The beams of a lifting arm are steel box tubes, open at both ends, and need closing against metal dust and damp. The opening is 132 x 72 mm with 2 mm corner radii. Inside, a round cross boss begins 11 mm from the end. Outside, a bearing housing passes only 4.5 mm from the tube's corners as the beam tilts, so nothing may stand proud. No load acts on the closure beyond a chance knock. One arm has two beams, which makes 120 closures a year.

With so little room outside, the closure has to lie within the tube and finish flush with its end. A flat plate of 3 mm S235, cut by laser, welded round its edge and ground flush, is enough; it leaves 8 mm to the boss.

It measures 131.6 x 71.6 mm, which is 0.2 mm of play on each side of the nominal opening, and the weld still closes the gap. Its corners have a 3 mm radius, a little more than the tube's 2 mm, so they cannot jam there. But cold-formed tube (EN 10219-2) may be 1.1 mm under size in width and 0.8 mm in height, with each wall 0.4 mm too thick. The opening can then shrink to 130.1 x 70.4 mm, and a cap cut for the nominal opening would be up to 1.5 mm too large to go in. So the program starts from the opening itself: before caps are cut, the least width and height and the largest corner radius found in the batch of tube are entered in place of the nominal 132, 72 and 2 mm. The plate comes out 0.4 mm smaller both ways, with corners of 1 mm more radius than the tube's; for the tightest tube that is 129.7 x 70.0 mm. The tube's inner seam is ground away where the cap sits. A plastic plug would be quicker to fit, but its rim would stand out towards the housing.

The part in build123d (millimetres):

```python
"""Beam cap."""

from build123d import *

# The tube's opening, here nominal: enter each batch's least width and height, and its largest corner radius, before cutting
OPENING_W = 132
OPENING_H = 72
OPENING_R = 2
BEAM_CAP_T = 3
CUT = Mode.SUBTRACT


def outline(points):
    """A face through points (x, y); a third number rounds that corner."""
    face = Face(Wire.make_polygon([Vector(*p[:2]) for p in points]))
    for p in points:
        if len(p) > 2:
            face = face.fillet_2d(p[2], [face.vertices().sort_by_distance(Vector(*p[:2]))[0]])
    return face if face.normal_at().Z > 0 else -face


def oblong(w, h, r=2):
    return [(-w / 2, -h / 2, r), (w / 2, -h / 2, r), (w / 2, h / 2, r), (-w / 2, h / 2, r)]


points = oblong(OPENING_W - 0.4, OPENING_H - 0.4, OPENING_R + 1)
thickness = BEAM_CAP_T
holes = ()

with BuildPart() as plate:
    with BuildSketch():
        add(outline(points))
        for d, places in holes:
            with Locations(*places):
                Circle(d / 2, mode=CUT)
    extrude(amount=thickness)

result = plate.part
```
